A robotic mower's front half rolls 10° each way against its rear half on a stainless shaft of 19.96 mm. Two identical bearings carry the shaft in a moulded housing, so 6,000 are needed a year. Each sits in a 25 mm bore reamed through two thin walls; measured from the outer wall's face, the inner wall ends 27 to 28 mm in. A rubber boot with a 23.8 mm cuff starts 29.5 mm in and must grip the bearing's end. Outside, a steel face on the shaft turns 4.2 mm from the wall and must have 0.2 mm of play. The worst load is 430 N across and 120 N along the shaft. Water and grit reach the outer side of one of the two, and nobody will grease them.

Slow rolling without grease, in the wet, suits acetal on stainless steel. At 430 N over a 20 x 35 mm bore the pressure is only 0.6 MPa.

The body is 33 mm long, so it bridges both walls and leaves 3.5 mm inside the boot's cuff. At 25.08 mm it is a press fit. The bore is turned to 20.12 mm, because pressing can close it by up to 0.08 mm and the shaft must still turn.

A flange of 31 mm, 4 mm thick, takes the thrust and leaves the 0.2 mm of play. A recess in its face, 22.4 mm wide and 2 mm deep, holds an O-ring 20 x 1.5 against the shaft at the wet end; in the other bush it stays empty.

Seat, bore and recess are turned from one bar and parted off, so they run true to each other.

The part in build123d (millimetres):

```python
"""Joint bush."""

import math
from build123d import *

BUSH_L = 33
BUSH_D = 25
BUSH_FLANGE = 4
SHAFT_D = 20


def outline_edges(corners, grow, z):
    points = [Vector(x, y, z) for x, y, _ in corners]
    hand = math.copysign(1, sum(a.cross(b).Z for a, b in zip(points, points[1:] + points[:1])))
    bends = []
    for k, (p, (_, _, r)) in enumerate(zip(points, corners)):
        u, v = (p - points[k - 1]).normalized(), (points[(k + 1) % len(points)] - p).normalized()
        turn = math.atan2(u.cross(v).Z, u.dot(v))
        p += Vector(u.Y + v.Y, -u.X - v.X) * (hand * grow / (1 + u.dot(v)))
        r = r and max(r + grow * math.copysign(1, turn * hand), 0.4)
        reach = r * math.tan(abs(turn) / 2)
        bends.append((p - u * reach, p + (v - u).normalized() * r * (1 / math.cos(turn / 2) - 1) if r else None, p + v * reach))
    edges = []
    for (a, middle, b), (onward, _, _) in zip(bends, bends[1:] + bends[:1]):
        edges += [Edge.make_three_point_arc(a, middle, b)] if middle else []
        edges.append(Edge.make_line(b, onward))
    return edges


def outline(corners, grow=0.0, z=0.0):
    """A closed wire through corners (x, y, radius), moved outward by grow."""
    return Wire(outline_edges(corners, grow, z))


def turned(profile):
    """A solid of revolution about z from corners (r, z) or (r, z, radius)."""
    return Solid.revolve(Plane.XZ * Face(outline([(*c, 0)[:3] for c in profile])), 360, Axis.Z)


BUSH_PROFILE = [(SHAFT_D / 2 + 1.22, -BUSH_FLANGE), (15.5, -BUSH_FLANGE), (15.5, 0), (BUSH_D / 2 + 0.04, 0), (BUSH_D / 2 + 0.04, BUSH_L - 1), (BUSH_D / 2 - 0.5, BUSH_L),
                (SHAFT_D / 2 + 0.06, BUSH_L), (SHAFT_D / 2 + 0.06, 2 - BUSH_FLANGE), (SHAFT_D / 2 + 1.22, 2 - BUSH_FLANGE)]  # the recess takes an O-ring 20 x 1.5

with BuildPart() as bush:
    add(turned(BUSH_PROFILE))

result = bush.part
```
